- Top of a drone motor's outer rotor: joins magnet ring, shaft and propeller. Depths count down from its upper face.
- Magnet ring: steel, 104 mm outside, 100.8 mm bore, upper edge at 9 mm, bonded on.
- Shaft: 12.04 mm seat; its 18 × 2 mm head rests on the upper face.
- A 12 × 18 mm wave washer on the bearing bears up against the cap at 11.2 mm.
- Fixed windings reach up to 10 mm, between radii of 30.5 and 45.5 mm, and their hot air must get out.
- Propeller hub: four M4 screws on a 20 mm square, which reach 5.8 mm deep. Two M6 screw tips, 36 mm either side of the axis, reach 1.8 mm deep.
- 260 N of lift, 12 N m, up to 4,000 rpm.
- Yearly need: 600.

Everything here must run true, so the ring's spigot and the shaft's bore are turned together, in 6061-T6. The spigot is 100.76 mm across and 4 mm deep, which centres the ring while the bond sets. The 12 mm bore is a press fit on the shaft. Lift pulls the cap against the shaft's head, so it doesn't depend on that fit.

Milling then hollows the cap to a 3.5 mm roof, 6.5 mm above the windings. A 38 mm boss stays in the middle and gives the M4 screws 9 mm of metal, of which they use 5.8 mm. Its 18 mm end meets the wave washer.

Twelve side vents, 3 mm high and about 19 mm wide outside, let the air out. The pillars between them only carry the ring and its torque: 12 N m ÷ 0.05 m = 240 N, or 20 N each. Two 7 mm holes clear the M6 tips.

The part in build123d (millimetres):

```python
"""Motor cap. Its upper face lies at z = 91."""

from build123d import *

LEAD_IN = 0.5
MOTOR_D = 104
BEARING_W = 8
BEARING_ZS = (53, 71)
SHAFT_D = 12
WAVE_H = 0.8
BASE_TOP = BEARING_ZS[1] + BEARING_W
RING_BORE = 100.8
CAP_Z = 82
CAP_TOP = 91
CAP_SPIGOT = 4
CAP_ROOF = 3.5
CAP_BOSS_D = 38
CAP_RIM_D = 96
SHAFT_HEAD_D = 18
VENTS, VENT_Z, VENT_H, VENT_D, VENT_R = 12, 83.5, 3, 25, 59
PIVOT_Y = 36
PIVOT_RELIEF = 7
HUB_SCREW = 10
UP, DOWN = (Align.CENTER, Align.CENTER, Align.MIN), (Align.CENTER, Align.CENTER, Align.MAX)


def bore(d, deep, chamfer=0.0):
    """A hole down from each current place, with a lead-in."""
    Cylinder(d / 2, deep, align=DOWN, mode=Mode.SUBTRACT)
    if chamfer:
        Cone(d / 2, d / 2 + chamfer, chamfer, align=DOWN, mode=Mode.SUBTRACT)


def corner(sketch, x, y):
    return sketch.vertices().sort_by_distance((x, y, 0))[0]


def outline(points):
    """A polygon; a third number rounds that corner."""
    area = sum(a[0] * b[1] - a[1] * b[0] for a, b in zip(points, [*points[1:], points[0]]))
    with BuildSketch() as s:
        Polygon(*[p[:2] for p in (points if area > 0 else points[::-1])], align=None)
        for p in points:
            if len(p) > 2 and p[2]:
                fillet(corner(s, *p[:2]), p[2])
    return s.sketch


def turned(points):
    """Revolves (radius, z) points about z."""
    revolve(Plane.XZ * outline(points), Axis.Z)


PIVOTS = [(0, -PIVOT_Y), (0, PIVOT_Y)]
HUB_SCREWS = [(x, y) for x in (-HUB_SCREW, HUB_SCREW) for y in (-HUB_SCREW, HUB_SCREW)]
CAP_LOW = BASE_TOP + WAVE_H

roof = CAP_TOP - CAP_ROOF
with BuildPart() as p:
    turned([(0, CAP_TOP), (MOTOR_D / 2 - 1.5, CAP_TOP), (MOTOR_D / 2, CAP_TOP - 1.5), (MOTOR_D / 2, CAP_Z), (RING_BORE / 2 - 0.02, CAP_Z),
            (RING_BORE / 2 - 0.02, CAP_Z - CAP_SPIGOT + LEAD_IN), (RING_BORE / 2 - 0.02 - LEAD_IN, CAP_Z - CAP_SPIGOT), (CAP_RIM_D / 2, CAP_Z - CAP_SPIGOT),
            (CAP_RIM_D / 2, roof),
            (CAP_BOSS_D / 2, roof), (CAP_BOSS_D / 2, CAP_Z), (SHAFT_HEAD_D / 2, CAP_Z), (SHAFT_HEAD_D / 2, CAP_LOW), (0, CAP_LOW)])
    with Locations((0, 0, CAP_TOP)):
        bore(SHAFT_D, CAP_TOP - CAP_LOW, LEAD_IN)
    with Locations([(x, y, CAP_TOP) for x, y in HUB_SCREWS]):
        bore(4, CAP_TOP - CAP_Z)
    with Locations([(x, y, CAP_TOP) for x, y in PIVOTS]):
        bore(PIVOT_RELIEF, CAP_ROOF)  # for the pivot screws' tips
    with Locations((0, 0, VENT_Z)), PolarLocations(VENT_R, VENTS):
        Cylinder(VENT_D / 2, VENT_H, align=UP, mode=Mode.SUBTRACT)

result = p.part
```
